A hand-slid stage is stopped at either of its two positions by this post, which also carries the M8 × 16 ball plunger that holds the stage there. It stands in a seat 16.1 mm wide in the base plate, on two M5 screws from below, 11 mm either side of centre, and rises through a 40 mm hole; taking the seat's floor as datum, the stage's tongue passes at 45.5 mm, and rubber pads 14 mm wide meet the post 16 mm either side of centre at about 42.5 mm, with a blow of some 150 N. The plunger's height is set through a 6.6 mm hole in the base plate under the centre, the place is dry, and we build 200 machines a year with one post each.

The pads fix a length of 32 mm and the seat a width of 16 mm, which is a stock size of bright bar. The post is therefore sawn from C45 bar to 44.5 mm, then drilled and tapped in a jig and nickel plated. No face needs milling. Its top stays 1 mm under the passing tongue, and its 35.8 mm diagonal clears the 40 mm hole.

The blow makes 150 × 42.5 = 6.4 N m at the foot. With the screw holes taken off, that is under 3 MPa, so strength does not decide the size.

The M8 thread runs 18 mm down from the top, longer than the plunger, which leaves room to adjust. Below it the 6.75 mm core hole goes right through, so a screwdriver reaches the plunger's slot from under the machine. Two M5 threads in the foot take the fixing screws.

CAD program (build123d, mm):

```python
"""Stop post."""

from build123d import *

UP = (0, 0, 1)
DOWN = (0, 0, -1)
ON_FLOOR, BELOW = (Align.CENTER, Align.CENTER, Align.MIN), (Align.CENTER, Align.CENTER, Align.MAX)


def both(size):
    return -size, size


def grid(firsts, seconds):
    return [(u, v) for u in firsts for v in seconds]


THREAD_PITCH = {2: 0.4, 2.5: 0.45, 3: 0.5, 4: 0.7, 5: 0.8, 6: 1, 8: 1.25}
THREAD_DEPTH = {2: 5, 2.5: 5, 3: 7, 4: 9, 5: 11.5, 6: 12}
FOOT_H = 15
BASE_T = 15
BASE_Z = FOOT_H
BASE_TOP = BASE_Z + BASE_T
POST_L = 32
POST_W = 16
POST_SEAT = 3
POST_TOP = 71.5
POST_THREAD_L = 18
POST_SCREWS = grid(both(11), [0])
INDEX_D = 8


def seats(way, level, points):
    """Places on a face across one axis, for holes or screws that go in along way."""
    axis = [abs(c) for c in way].index(1)
    return [Plane((*p[:axis], level, *p[axis:]), z_dir=-Vector(way)).location for p in points]


def bored(places, diameter, depth, lead_in=0):
    with Locations(*places):
        Cylinder(diameter / 2, depth, align=BELOW, mode=Mode.SUBTRACT)
        if lead_in:
            Cone(diameter / 2, diameter / 2 + lead_in, lead_in, align=BELOW, mode=Mode.SUBTRACT)


def tapped(places, size, depth=None):
    depth = depth or THREAD_DEPTH[size]
    bored(places, size, depth)
    bored(places, size - THREAD_PITCH[size], depth + 2 * THREAD_PITCH[size])


length = POST_TOP - BASE_TOP + POST_SEAT
with BuildPart() as post:
    Box(POST_L, POST_W, length, align=ON_FLOOR)
    tapped(seats(UP, 0, POST_SCREWS), 5)
    bored(seats(DOWN, length, [(0, 0)]), INDEX_D, POST_THREAD_L)
    Hole((INDEX_D - THREAD_PITCH[INDEX_D]) / 2)  # the plunger is set from below

result = post.part
```
